- Base plate of an indoor delivery robot, 86 kg loaded. Datum: centre of its underside; x forward, y left, mm.
- Four 16 mm posts on top, M8: (±124, ±180).
- Two suspension hangers on top, M6: x 90/110, y ±105.5/±131.5. Each lifts 350 N, double over sills.
- Two castors below, M6: x −174/−132, y ±67/±123.
- Battery, 190 × 134, comes up through the middle, with a socket that reaches to x −100.5. Its holders, M5: (±112, ±36), (±112, 0).
- Covers, M4: (±108, ±203), (198, 0), (−175, 0), (±219, ±30).
- Boards, M3: (±120, ±70), (207, ±35), (−207, ±70).
- Moving parts, both sides: x ±91 beyond y 173; x −57 to 75, y 105–170; x 140–212, y 44–84; x 128–175, y 84–96, and there to x 186 while the arm is lowered in from above.
- Outer cover: inside radius 246, with ribs front and rear that come in to 243.5 and bear on the plate's rim; charging seat at x −241.
- Mopped floors. 1,000 a year.

Everything meets on one plane, so one flat plate does the job: S235, 8 mm, laser cut, then drilled and tapped in a jig and powder coated with the threads masked. The threads' cores are drilled because the smallest, 2.5 mm for M3, is too fine for a laser in 8 mm steel. Eight millimetres gives an M6 thread 1.3 diameters of hold, so no nuts are needed.

The hanger's load runs 61.5 mm sideways to the front post: 350 × 61.5 = 21.5 N m. Beside the wheel opening, the plate is 68 mm wide at the post, 59 without the hole. That gives 34 MPa, or 68 over a sill. If the posts turn with the plate, the same moment crosses between the hangers instead, where the strip between the battery's opening and the omni wheel's is 37 mm wide. Taken alone, that strip sees 55 MPa, or 109 over a sill, still under half the yield of 235.

The plate weighs about 6.5 kg. Lying this low, the mass helps against tipping, so I cut no lightening holes. The openings follow the moving parts, with about 4 mm to spare at the wheel. The battery's opening is 202 × 136 mm, longer than the pack, because its socket passes there too. The rim has a radius of 243 and a flat at x −238, 3 mm clear of the charging seat.

The part in build123d (millimetres):

```python
"""Chassis."""

from build123d import *

RADIUS = 250
CHARGE_X = -244
POD_X = -215
POD_SCREW_Y = 59
CHASSIS_SHEET = 8
CHASSIS_RADIUS = 243
SIDES = (1, -1)  # left, right


def corners(x, y, middle=(0, 0)):
    return [(middle[0] + i * x, middle[1] + j * y) for j in SIDES for i in SIDES]


LOWER_POSTS = corners(124, 180)
SKIRT_SCREWS = corners(108, 203) + [(198, 0), (-175, 0)]
SHELL_SCREWS = corners(55, 95)
CAP_SCREWS = corners(170, 60)
CASTER_X, CASTER_Y, CASTER_HOLES = -153, 95, (21, 28)  # as far out as they can swivel inside the skirt
CASTERS = [(CASTER_X, side * CASTER_Y) for side in SIDES]
BATTERY_SIZE = (190, 134, 114)
CRADLE_SCREWS, STRAP_SCREWS, PANEL_BRACKET_SCREWS = corners(112, 36), [(112, 0), (-112, 0)], corners(219, 30)
BASE_BOARD_HOLES = (43.5, 70)
BASE_BOARD_X = 163.5
DRIVE_BOARD_HOLES = corners(*BASE_BOARD_HOLES)[1::2] + corners(BASE_BOARD_HOLES[0], 35)[::2]  # the front pair stands between the omni wheels
COMPUTER_X = -40
COMPUTER_HOLES = (32, 55)
LIDAR_X = 120
LIDAR_HOLES = (29, 29)
CAMERA_FOOT = 24
CAMERA_SCREW_Y = 22
BASE_CAMERA_X = 204
DECK_CAMERA_X = 213
SPEAKERS, SPEAKER_HOLE = [(-20, 150), (-20, -150)], 25
ARM_Y = 147
FRONT_ARM_Y = 90
PIVOT = (100, 55)
SPRING_LEVER = 60
SPRINGS = [(PIVOT[0] + end * SPRING_LEVER, side * ARM_Y) for side in SIDES for end in SIDES]
HANGER_Y = (ARM_Y + FRONT_ARM_Y) / 2
HANGER_SCREWS = corners(10, 13)
HINGE_X = 134
HINGE_SCREWS = [(x, y) for x in (-70, 44) for y in (-55, 70)]  # from the hinge axis
CLEAR = {3: 3.4, 4: 4.5, 5: 5.5, 6: 6.6, 8: 9}
ADD = Mode.ADD
CUT = Mode.SUBTRACT
BELOW = (Align.CENTER, Align.CENTER, Align.MIN)


def outline(points, plane=Plane.XY):
    """A polygon; a third number rounds that corner."""
    area = sum(a[0] * b[1] - a[1] * b[0] for a, b in zip(points, points[1:] + points[:1]))
    with BuildSketch() as sketch:
        Polygon(*[p[:2] for p in (points if area > 0 else points[::-1])], align=None)
        for x, y, radius in (p for p in points if len(p) == 3):
            fillet(sketch.vertices().sort_by_distance((x, y, 0))[0], radius)
    return plane * sketch.sketch


def oblong(x0, x1, y0, y1, radius=0, plane=Plane.XY):
    return outline([(*p, radius) if radius else p for p in ((x0, y0), (x1, y0), (x1, y1), (x0, y1))], plane)


def on_side(side, points):
    """An outline that is given for the left side, on that side."""
    return [(x, side * y, *r) for x, y, *r in points]


def pegs(places, z0, z1, d0, d1=None, mode=ADD, plane=Plane.XY):
    """Round bosses or holes from z0 (diameter d0) to z1 (diameter d1)."""
    (low, d_low), (high, d_high) = sorted([(z0, d0), (z1, d1 or d0)])
    with Locations(*[plane * Pos(x, y, low) for x, y in places]):
        if d_low == d_high:
            Cylinder(d0 / 2, high - low, align=BELOW, mode=mode)
        else:
            Cone(d_low / 2, d_high / 2, high - low, align=BELOW, mode=mode)


def holes(places, z0, z1, d0, d1=None, plane=Plane.XY):
    pegs(places, z0, z1, d0, d1, CUT, plane)


POD_SCREWS = [(POD_X + 2, side * POD_SCREW_Y) for side in SIDES]
BASE_CAMERA_SCREWS, DECK_CAMERA_SCREWS = [[(bend - CAMERA_FOOT + 8, side * CAMERA_SCREW_Y) for side in SIDES] for bend in (BASE_CAMERA_X, DECK_CAMERA_X)]
SPEAKER_SCREWS = [(x + way * SPEAKER_HOLE, y) for x, y in SPEAKERS for way in SIDES]
HINGE_BOLTS = [(HINGE_X + x, y) for x, y in HINGE_SCREWS]
CASTER_SCREWS = [hole for caster in CASTERS for hole in corners(*CASTER_HOLES, caster)]
DRIVE_SPACERS, POWER_SPACERS = [(BASE_BOARD_X + x, y) for x, y in DRIVE_BOARD_HOLES], corners(*BASE_BOARD_HOLES, (-BASE_BOARD_X, 0))
LIDAR_SPACERS = corners(*LIDAR_HOLES, (LIDAR_X, 0))
COMPUTER_SCREWS = corners(*COMPUTER_HOLES, (COMPUTER_X, 0))
HANGER_BOLTS = [(PIVOT[0] + x, side * HANGER_Y + y) for side in SIDES for x, y in HANGER_SCREWS]
TAPPED = {  # thread size: places
    "chassis": {6: CASTER_SCREWS + HANGER_BOLTS, 5: CRADLE_SCREWS + STRAP_SCREWS, 4: SKIRT_SCREWS + PANEL_BRACKET_SCREWS, 3: DRIVE_SPACERS + POWER_SPACERS},
    "mid plate": {4: SHELL_SCREWS + BASE_CAMERA_SCREWS + SPRINGS, 3: LIDAR_SPACERS + COMPUTER_SCREWS},
    "upper plate": {4: CAP_SCREWS},
    "deck plate": {4: HINGE_BOLTS + POD_SCREWS + DECK_CAMERA_SCREWS, 3: SPEAKER_SCREWS},
}
WHEEL_OPENING = [(79, 100, 12), (79, 169, 5), (95, 169, 5), (95, RADIUS), (-95, RADIUS), (-95, 169, 5), (-60, 169, 5), (-60, 100, 12)]  # for wheel, brake, cheek and cables
OMNI_OPENING = [(138, 42, 8), (215, 42, 8), (215, 86, 8), (195, 86, 3), (195, 99, 5), (124, 99, 5), (124, 81, 5), (138, 81, 5)]  # for the omni wheel and its arm

with BuildPart() as plate:
    with BuildSketch():
        Circle(CHASSIS_RADIUS)
        add(oblong(-RADIUS, CHARGE_X + 6, -RADIUS, RADIUS), mode=CUT)  # the seat of the charging bars stands behind it
        RectangleRounded(BATTERY_SIZE[0] + 12, BATTERY_SIZE[1] + 2, 3, mode=CUT)
        add([outline(on_side(side, opening)) for side in SIDES for opening in (WHEEL_OPENING, OMNI_OPENING)], mode=CUT)
    extrude(amount=CHASSIS_SHEET)
    holes(LOWER_POSTS, 0, CHASSIS_SHEET, CLEAR[8])
    for size, places in TAPPED["chassis"].items():
        holes(places, 0, CHASSIS_SHEET, size)

result = plate.part
```
